The upper arm of a six-axis robot arm is a straight link between shoulder joint and elbow joint. This part is its middle.

- At each end a turned aluminium flange is welded on. Its nose is 83.8 mm across and enters 10 mm; its shoulder is 94 mm across. The shoulders are 261 mm apart.
- The arm's cables run through the link.
- The shoulder drive can put 180 N m of bending into it at peak. The offset forearm adds 20 N m of twist. With the upper arm upright and the forearm level, the base joint's drive can twist the link with up to 180 N m at peak.
- Stretched out, the arm holds 5 kg, about 110 N m at this link. The tool is then some 700 mm beyond the link's middle, and the link's bending should lower it by less than 0.5 mm.
- The forearm swings past alongside, so nothing may stand more than 58 mm from the axis.
- Indoor use, painted; 100 a year.

Stiffness decides this link, not strength. A round tube suits bending in any direction together with twist, and leaves the middle free for cables. Drawn 6061-T6 tube, 90 mm outside with a 3 mm wall, has the 84 mm bore that fits the flange noses, and it welds to them.

Its second moment of area is π(90⁴ - 84⁴)/64 = 777,000 mm⁴. Under 110 N m the ends turn by 110,000 x 261/(70,000 x 777,000) = 0.0005 rad, which lowers the tool by about 0.37 mm.

At the 180 N m peak the bending stress is 180,000 x 45/777,000 = 10 MPa. The base drive's twist gives 180,000 x 45/1,554,000 = 5 MPa of shear. Both at once amount to less than 15 MPa, so the softening beside the welds does no harm.

The tube is sawn square to 261 mm. The noses have only 0.2 mm of play, and a drawn bore can be further under size or out of round than that; an end that does not take its nose freely is skimmed to 84 mm, 12 mm deep. The flanges carry all the other accurate faces, and the 94 mm shoulders leave a 2 mm step all round for the weld.

CAD program (build123d, mm):

```python
"""Upper arm tube."""

from collections import namedtuple
from types import SimpleNamespace
from build123d import *

Z = Vector(0, 0, 1)
UPPER_L = 425
PLATE_T = 3
UPPER_TUBE_D, UPPER_TUBE_WALL = 90, 3
Bearing = namedtuple("Bearing", "name bore d width race")
B6800, B6803, B6805 = Bearing("6800", 10, 19, 5, 12.9), Bearing("6803", 17, 26, 5, 19.9), Bearing("6805", 25, 37, 7, 28.8)
LARGE = SimpleNamespace(
    name="Large", d=116, out=-68, top=62, cap=70, branch_d=110, branch=70, blend=4, lid_d=90,
    wall=5, mouth=107.4, branch_room=(94, 66),
    hub_d=90, hub_t=14, ring_n=8, ring_m=5, ring_l=20, ring_z=7.5, ring_position=0.03, hub_m=6, hub_l=20, hub_pcd=52, hub_pilot=32,
    dowel=5, key_r=40, key_angles=(45, 135),  # two dowels carry the torque into the next link, which fits one way only
    gear_flange=107, gear_d=86, gear_seat=-50, gear_flange_t=10, seat_t=12, gear_m=5, gear_l=20, gear_n=8, gear_pcd=96,  # size 25 strain wave gear
    gear_back=-26, spline_d=66, race_d=72, wave=(-42, -30), cup_floor=-50,
    case_d=85, case=(-18, 27), case_m=4, case_l=60, case_pcd=77, stator_d=69, stator_bore=42, stator=(-15, 17), journals=(-16, 18),
    bearing=B6805, rotor_bore=28, shaft_bore=21.5, cup_seal=(24, 32, 4), shield_seal=(25, 32, 4),
    tube_d=20, tube_bore=15, tube_bearing=B6803, saddle_d=34,
    brake_d=69, brake_t=15, brake_m=3, brake_l=20, brake_pcd=61, brake_hex=28, encoder_d=32, posts=(20, 6, 8), cap_l=8,
    board_d=102, board_t=2, core=1.5, loom_r=47, lead_d=5, lead_r=30.5, motor_r=47, flange_bore=70, collar=(5, 7),
    power_core=3, poles={"plus": 4, "minus": 5}, brake_at=(33, 12), encoder_at=(-4, -26.5),
    bus={"tube": [(-38, 18), (-38, -18), (-40, 4), (-40, -4)], "branch": [(27, 33), (12, 23), (22, 19), (29, 22)], "wrist": [(-26, 19), (-26, -19)]},
)
SMALL = SimpleNamespace(
    name="Small", d=80, out=-52, top=44, cap=50, branch_d=76, branch=50, blend=3, lid_d=58,
    wall=4, mouth=73.4, branch_room=(62, 44),
    hub_d=62, hub_t=11, ring_n=6, ring_m=4, ring_l=16, ring_z=6, ring_position=0.025, hub_m=4, hub_l=14, hub_pcd=29, hub_pilot=18,
    dowel=3, key_r=27, key_angles=(60, 120),
    gear_flange=73, gear_d=56, gear_seat=-39, gear_flange_t=6, seat_t=9, gear_m=4, gear_l=14, gear_n=6, gear_pcd=65,  # size 14 strain wave gear
    gear_back=-26, spline_d=38, race_d=42, wave=(-37, -29), cup_floor=-40,
    case_d=55, case=(-21, 10), case_m=3, case_l=45, case_pcd=47.5, stator_d=40, stator_bore=26, stator=(-18, 1), journals=(-19, 3),
    bearing=B6803, rotor_bore=19.5, shaft_bore=13.5, cup_seal=(16, 22, 3), shield_seal=(17, 23, 3),
    tube_d=12, tube_bore=8, tube_bearing=B6800, saddle_d=27,
    brake_d=40, brake_t=12, brake_m=2.5, brake_l=16, brake_pcd=33, brake_hex=19, encoder_d=22, posts=(18, 6, 8), cap_l=8,
    board_d=68, board_t=1.6, core=1.1, loom_r=31, lead_d=4, lead_r=17, motor_r=28, flange_bore=46, collar=(6, 0),
    power_core=1.6, poles={"plus": 2.5, "minus": 3}, brake_at=(20.5, 8), encoder_at=(-3, -22.5),
    bus={"tube": [(-23, 16), (-23, -16), (-28.5, 3.5), (-28.5, -3.5)], "branch": [(15, 25.5), (6, 17.3), (14, 12.5), (19.5, 18.5)]},
)
for size in (LARGE, SMALL):
    size.seat_d = size.bearing.bore - 1  # under wave generator, brake hub and encoder ring
    size.cup_seal_z = size.cup_floor + 1 - size.cup_seal[2]
    size.brake_top = size.case[1] + size.brake_t
    size.board_z = size.case[1] + size.posts[0]
    size.board_top = size.board_z + size.board_t
    size.plate_z = size.board_top + size.posts[1]
    size.tube_top = size.plate_z + PLATE_T
    size.cap_floor = size.tube_top + size.posts[2]
    size.shaft_ends = (size.cup_seal_z - 1, size.board_z - 0.5)
    size.tube_shoulder = size.board_top + 0.5  # under the output encoder's ring
    size.board_bore = size.tube_bearing.d + 1  # the board lifts off over the tube's bearing
    size.crest = size.tube_top + 4.5  # where motor and brake leads cross under the cap
    size.ring_angles, size.bolt_angles = ([360 * (k + half) / size.ring_n for k in range(size.ring_n)] for half in (0.5, 0))
UPPER_TUBE_L = UPPER_L - 2 * (LARGE.branch + sum(LARGE.collar))


def facing(at, z=Z, x=None):
    return Location(Plane(Vector(at), x_dir=x, z_dir=z))


def drill(holes):
    """Cuts the holes out of the piece in hand."""
    cutters = []
    for hole in holes:
        r, mouth = hole.d / 2, (hole.tap or hole.ream or hole.d) / 2
        side = [(hole.sink / 2, -1), (hole.sink / 2, 0), (mouth, hole.sink / 2 - mouth)] if hole.sink else [(mouth, -0.5)]
        if hole.thread:
            side += [(mouth, hole.thread), (r, hole.thread)]
        if hole.depth > hole.thread:
            side += [(r, hole.depth)]
        section = Wire.make_polygon([(u, 0, v) for u, v in [(0, side[0][1]), *side, (0, hole.depth + 0.6 * r)]])
        cutters.append(Solid.revolve(Face(section), 360, Axis.Z).moved(facing(hole.at, hole.along)))
    add(cutters, mode=Mode.SUBTRACT)


def broken(profile):
    """A turned profile of (diameter, z) or (diameter, z, chamfer) as plain corners (radius, z)."""
    corners, out = [Vector(p[0] / 2, p[1]) for p in profile], []
    for k, (corner, given) in enumerate(zip(corners, profile)):
        neighbours = (corners[k - 1], corners[(k + 1) % len(corners)])
        out += [corner + (n - corner).normalized() * given[2] for n in neighbours] if len(given) > 2 else [corner]
    return [(p.X, p.Y) for p in out]


def half_section(profile):
    with BuildSketch(Plane.XZ) as section:
        Polygon(*broken(profile), align=None)
    return section.sketch


def turned(profile, holes=()):
    with BuildPart() as piece:
        revolve(half_section(profile), Axis.Z)
        if holes:
            drill(holes)
    return piece.part


outer = UPPER_TUBE_D
inner = UPPER_TUBE_D - 2 * UPPER_TUBE_WALL
low = 0
high = UPPER_TUBE_L

result = turned([(inner, low), (outer, low), (outer, high), (inner, high)])
```
